Four upright plates tie a carriage's frame to its wheels and to the hinges of two tilting arm banks. They stand in pairs, 80 mm apart. Heights are from the floor, x from the carriage's middle; everything marked ± is on both sides.

- Frame tubes 60 × 120 mm pass through at x = ±870 and −50 (rear pair only), undersides at 345.
- Cable tray: x = −5 to 95, same level (front pair only).
- Wheel axles, 25 mm: ±440, height 380; 9 kN per plate.
- Hinge pins, 40 mm: ±1,280, height 480; 7 kN per plate. Each has a keeper with an M10 bolt at ±1,235, height 448.5.
- Hold-down roller units, 60 mm spigot: ±395, height 264.5, with M10 bolts 42 mm to either side.
- M12 × 1 switches: ±300, height 240.

The banks' beams swing round the hinges, 105 mm from their axes. Stay between heights 160 and 780. 400 a year.

One plate carries both hinges and both axles, so their positions come from one cut and one jig, not from welding. It is 12 mm S355, laser-cut. The pin and axle bores are reamed and the threads tapped afterwards.

The windows are 3 mm larger than the tubes, so that rolled tube will pass; the weld fills the play. One wide window suits the middle tube in one pair and the tray in the other, so all four plates are alike.

The body spans heights 190 to 560. Toward each hinge it narrows to an ear that ends 68 mm beyond the pin's axis and 44 mm above it, clear of the beam at 105 mm. At the ear's root, 214 mm from the pin, 7 kN gives 1.5 kN m. On a section 145 × 12 mm that is 36 MPa. An axle presses on its bore with 9 kN / (25 × 12) = 30 MPa.

The model, in CadQuery:

```python
"""Cheek, drawn lying flat on z = 0: x runs from the carriage's middle, y is the height from the floor."""

from math import cos, radians, sin
import cadquery as cq

POST_X = 870
MID_X = -50
RAIL_BAR = (35, 20)
CHANNEL = (140, 60, 8)
BASE_TOP = 160
RAIL_TOP = BASE_TOP + CHANNEL[0] + RAIL_BAR[1]
AXLE_X = 440
RAIL_WHEEL_D = 120
AXLE_Z = RAIL_TOP + RAIL_WHEEL_D / 2
BEARING_6305 = (25, 62, 17)
ROLLER_X = 395
ROLLER_D = 52
ROLLER_Z = BASE_TOP + CHANNEL[0] - CHANNEL[2] - ROLLER_D / 2 - 0.5
HOLDER_D = 60
HOLDER_BOLTS = 42
ECCENTRIC = 1
HOLDER_Z = ROLLER_Z - ECCENTRIC
LIMIT_X, LIMIT_Z = 300, 240
FRAME = (60, 120, 4)
FRAME_Z = 345
FRAME_TOP = FRAME_Z + FRAME[1]
CHEEK_T = 12
TUBE_PLAY = 3
CHEEK_HALF = ((1066, 190, 10), (1066, 410, 20), (1305, 410, 20), (1348, 455, 20), (1348, 500, 15), (1328, 524, 15), (1225, 524, 0), (1040, 560, 0))
DUCT_X = 45
DUCT = 100
HINGE = (1280, 480)
HINGE_PIN_D = 40
KEEPER = (55, 215)


def polar(r, angle, about=(0, 0)):
    return about[0] + r * cos(radians(angle)), about[1] + r * sin(radians(angle))


def both(x, z):
    return [(-x, z), (x, z)]


KEEPER_AT = polar(*KEEPER, HINGE)

half = (FRAME[0] + TUBE_PLAY) / 2

cheek = (
    cq.Workplane("XY")
    .polyline([(0, CHEEK_HALF[0][1]), *[c[:2] for c in CHEEK_HALF], (0, CHEEK_HALF[-1][1])])
    .close()
    .extrude(CHEEK_T)
)
for x, y, r in CHEEK_HALF:
    if r:
        cheek = cheek.edges(cq.selectors.NearestToPointSelector((x, y, CHEEK_T / 2))).fillet(r)
cheek = cheek.mirror("YZ", union=True)

for x0, x1 in ((-POST_X - half, half - POST_X), (MID_X - half, DUCT_X + DUCT / 2 + 6), (POST_X - half, POST_X + half)):
    window = (
        cq.Workplane("XY", origin=(x0, FRAME_Z, 0))
        .box(x1 - x0, FRAME_TOP + TUBE_PLAY - FRAME_Z, CHEEK_T, centered=False)
        .edges("|Z")
        .fillet(6)
    )
    cheek = cheek.cut(window)

result = (
    cheek.faces(">Z")
    .workplane(origin=(0, 0, 0))
    .pushPoints(both(ROLLER_X, HOLDER_Z))
    .hole(HOLDER_D + 0.3)
    .pushPoints(both(*HINGE))
    .hole(HINGE_PIN_D)
    .pushPoints(both(AXLE_X, AXLE_Z))
    .hole(BEARING_6305[0])
    .pushPoints(both(*KEEPER_AT) + both(ROLLER_X - HOLDER_BOLTS, HOLDER_Z) + both(ROLLER_X + HOLDER_BOLTS, HOLDER_Z))
    .hole(10)
    .pushPoints(both(LIMIT_X, LIMIT_Z))
    .hole(12)
)
```
